Two identical pieces, set back to back in the middle of a 130 mm air duct, each hold one outrunner motor, 28 mm in diameter, by four M3 threads on a 16 mm square, with three leads leaving at its side. The duct offers four pockets at 90°, their back walls at radius 64.4, each 10 wide and 16 high for the joined pair, with radial M3 screws 4 mm either side of the joint plane. Together the motors push along the axis with up to 24 N and warm the piece; at rated thrust they turn at 470 rev/s, so the joined pair should not rock at or below that rate. It stands in the air stream and should block little of it; two are needed a year.

Stiffness rules here, not strength. At 24 N each of the four arms bends with 6 N x 45 mm = 270 N mm, about 1 MPa in a joined web 6 mm thick and 16 mm deep.

Each half is 8 mm high. Two screws on every arm, at radii 21 and 53.5 mm, make one beam of the pair, four times as stiff as two loose ones. I estimate that the motors then rock at 550 Hz, which must be tested. The slim webs leave the air its way.

The motor sits in a cup of 14.8 mm radius, with a notch for its leads, on a floor 4 mm thick. Its screws come from behind, through holes for metal sleeves, so that the plastic does not creep under their preload. Pockets 2 mm deep in the back face clear the other half's screw heads.

ASA withstands the motor's warmth. Printed flat and solid, its layers run along the arms.

The model, in CadQuery:

```python
"""Mount half. Half of the motor mount. Each takes its motor's screws from behind; then the two are screwed back to back, each with pockets for the other's screw heads."""

import cadquery as cq

RAILS = (0, 90, 180, 270)
M3_CLEAR = 3.4
INSERT_D, INSERT_L = 4.0, 5  # heat-set insert M3
LEAD_IN, INSERT_LEAD = 0.4, 0.3
PLAY = 0.3
SEAT_X = 64.4
MOUNT_H = 8
HUB_R = 19.5
WEB_T = 6
FLANGE_W = 8
FLANGE_T = 2
HUB_T, HUB_BORE, CUP_R, CUP_NOTCH, PAD_W = 4, 8, 14.8, 7, 9
TIES = (21, 53.5)
SLEEVE_D, FLANGE_HEAD, HEAD_ROOM = 4.5, 6.9, 2  # the motor screws bear on metal sleeves; ISO 7380-2 heads
MOUNT_SCREW = MOUNT_H / 2
MOTOR_HOLES = 16
MOTOR_CLOCK = 22.5

TIE_PLACES = [place for r in TIES for place in ((r, 0), (0, r), (-r, 0), (0, -r))]

arm = (
    cq.Workplane("YZ", origin=(CUP_R, 0, 0))
    .polyline([(-FLANGE_W / 2, 0), (FLANGE_W / 2, 0), (FLANGE_W / 2, FLANGE_T / 2), (WEB_T / 2, FLANGE_T), (WEB_T / 2, MOUNT_H), (-WEB_T / 2, MOUNT_H),
               (-WEB_T / 2, FLANGE_T), (-FLANGE_W / 2, FLANGE_T / 2)])
    .close()
    .extrude(TIES[1] - CUP_R)
)
pads = cq.Workplane("XY").pushPoints([(r, 0) for r in TIES]).circle(PAD_W / 2).extrude(MOUNT_H)
for start, end in ((CUP_R, TIES[0]), (TIES[1], SEAT_X)):
    pads = pads.union(
        cq.Workplane("XY", origin=(start, 0, 0)).box(end - start, PAD_W, MOUNT_H, centered=(False, True, False))
    )
arm = (
    arm.union(pads)
    .faces(">X").edges().chamfer(LEAD_IN)
    .copyWorkplane(cq.Workplane("YZ", origin=(SEAT_X, 0, MOUNT_SCREW)))
    .pushPoints([(0, 0)])
    .cskHole(INSERT_D, INSERT_D + 2 * INSERT_LEAD, 90, INSERT_L + 1)
)

mount = cq.Workplane("XY").circle(HUB_R).circle(HUB_BORE / 2).extrude(MOUNT_H)
for a in RAILS:
    mount = mount.union(arm.rotate((0, 0, 0), (0, 0, 1), a))

# the motor's cup, and the notch for its leads
motor_seat = cq.Workplane("XY").transformed(offset=(0, 0, HUB_T), rotate=(0, 0, MOTOR_CLOCK))
mount = mount.cut(motor_seat.circle(CUP_R).extrude(MOUNT_H))
mount = mount.cut(motor_seat.box(HUB_R, CUP_NOTCH, MOUNT_H, centered=(False, True, False)))

mount = (
    mount.copyWorkplane(cq.Workplane("XY", origin=(0, 0, MOUNT_H)))
    .pushPoints(TIE_PLACES)
    .cskHole(INSERT_D, INSERT_D + 2 * INSERT_LEAD, 90, INSERT_L)
    .pushPoints(TIE_PLACES)
    .hole(M3_CLEAR)
    .copyWorkplane(motor_seat)
    .rarray(MOTOR_HOLES, MOTOR_HOLES, 2, 2)
    .cskHole(SLEEVE_D, SLEEVE_D + 2 * INSERT_LEAD, 90)
)

head_pockets = (
    cq.Workplane("XY")
    .transformed(rotate=(0, 0, -MOTOR_CLOCK))
    .rarray(MOTOR_HOLES, MOTOR_HOLES, 2, 2)
    .circle(FLANGE_HEAD / 2 + PLAY)
    .extrude(HEAD_ROOM)
)
result = mount.cut(head_pockets)
```
